A sprung bolt locks a drop-in battery in an aircraft, and a push button frees it. Distances are in mm ahead of the battery's front face; heights are from the bolt's centreline.

- It slides in a tunnel 16.6 wide and 12.6 high, from 6 to 77 ahead.
- The battery has a notch 19 wide and 4 deep, from 6.3 below to 8 above the centreline.
- A spring, 8 across, pushes from a seat at 91 and is 20 long when locked.
- A fixed M4 screw crosses the tunnel at 63, on the centreline, and may limit the stroke.
- The button moves down by 9, at 47. Its 8 mm stem ends in a cone that widens from 2 to 8 over 5.4, with its tip on the centreline at rest.
- A battery pushed down must lock by itself; a 200 N upward tug must not free it.
- Wet, dusty; 200 a year.

Button and bolt move at right angles, so the cone works on a ramp inside the bolt. The ramp leans 29°, like the cone, and turns 9 mm of button into 5 mm of bolt. The nose bites 3 mm into the battery, so it ends 2 mm clear.

A window 9 wide lets the stem through and leaves 3.5 mm of bolt on each side. A slot 9 long round the 4 mm screw sets the stroke of 5.

The nose slopes on top, so a descending battery pushes it back. Underneath it is flat and holds. With 200 N on the bite, bending is about 4 MPa where the bolt leaves the tunnel and 5 MPa at the window, far below PA12's strength of some 45 MPa.

Ramp, slot and nose come in one piece from sintered nylon, with no tool. The body is 16 × 12, with 0.3 of play on every side.

The part in build123d (millimetres):

```python
"""Battery bolt. The button's cone presses on a ramp and draws the bolt's nose 2 clear of the pack.
Drawn from the aircraft's origin, z up and -y ahead: the battery's front face is at y = -57, the bolt's centreline at z = 451."""

from build123d import *

CLEAR = {3: 3.4, 4: 4.5, 5: 5.5, 6: 6.6}
BATTERY = (160, 98, 232)
BATTERY_Y = -8
BOLT_W = 16
BOLT_Z = (445, 457)
BOLT_BACK = -128
BOLT_BITE = 3
BOLT_TRAVEL = 5
BOLT_STOP_Y = -120
BUTTON_Y = -104
BUTTON_STEM = 8
BUTTON_TIP = 451
BUTTON_TRAVEL = 9
RAMP = BOLT_TRAVEL / BUTTON_TRAVEL  # 29 degrees


def about(size, middle=0):
    return middle - size / 2, middle + size / 2


BATTERY_FRONT, BATTERY_REAR = about(BATTERY[1], BATTERY_Y)
BOLT_AXIS = sum(BOLT_Z) / 2

(low, high), nose, ramp = BOLT_Z, BATTERY_FRONT + BOLT_BITE, lambda z: (BUTTON_Y - 1 - (z - BUTTON_TIP) * RAMP, z)
with BuildPart() as bolt:
    with BuildSketch(Plane.YZ):
        Polygon((BOLT_BACK, low), (nose, low), (nose, low + 2), (nose - 2 * BOLT_BITE, high), (BOLT_BACK, high), align=None)
        with Locations((BOLT_STOP_Y + BOLT_TRAVEL / 2, BOLT_AXIS)):
            Rectangle(4 + BOLT_TRAVEL, CLEAR[4], mode=Mode.SUBTRACT)
    extrude(amount=BOLT_W / 2, both=True)
    with BuildSketch(Plane.YZ):
        clear = BUTTON_Y + BUTTON_STEM / 2 + BOLT_TRAVEL + 1
        Polygon(ramp(high), ramp(low), (clear, low), (clear, high), align=None)
    extrude(amount=BUTTON_STEM / 2 + 0.5, both=True, mode=Mode.SUBTRACT)

result = bolt.part
```
